The upper run of a rubber track sags between its two pulleys. This part carries it and turns with it.

- It turns on a fixed stainless pin of 8 mm diameter, between two plates whose faces are 44 mm apart.
- The track is 35 mm wide and has moulded teeth inside. Without support, the tips of the teeth would run 6 mm above the pin's axis; they should be lifted by 2 to 4 mm, so that the run always rests on the part.
- The track moves at 10 m/min. The load is only the track's own weight and a share of its tension.
- Fine dust gets everywhere, and nobody will oil it.
- Needed: 600 a year, four in each robot.

With dust about and no oil, the roller should be its own bearing. Acetal slides dry on stainless steel, so a plain ring does without a bush or ball bearing. It is cut from rod, drilled and faced.

The outside diameter follows from the lift. A radius of 9 mm raises the tips of the teeth from 6 to 9 mm above the pin, which is 3 mm and the middle of the range. The bore is 8.2 mm, so 0.2 mm of play lets it turn freely.

At 43.4 mm long it fills the gap between the plates but for 0.6 mm. The track therefore stays on it wherever it wanders sideways, and the roller needs no collars. Both ends have 0.3 mm chamfers.

CAD program (OpenSCAD, mm):

```openscad
// Upper roller.

$fn = 96;

EDGE = 0.3;  // lead-in on turned edges
TRACK_GAP = 44;
SPACER_D = 8;
UPPER_ROLLER_D = 18;
ROLLER_PLAY = 0.2;

bore = SPACER_D + ROLLER_PLAY;
outside = UPPER_ROLLER_D;
width = TRACK_GAP - 0.6;

// A turned ring, with a lead-in on each corner of its section.
module ring(outside, bore, width, edge) {
    ro = outside / 2;
    ri = bore / 2;
    rotate_extrude()
        polygon([
            [ri + edge, 0],
            [ro - edge, 0],
            [ro, edge],
            [ro, width - edge],
            [ro - edge, width],
            [ri + edge, width],
            [ri, width - edge],
            [ri, edge]
        ]);
}

ring(outside, bore, width, EDGE);
```
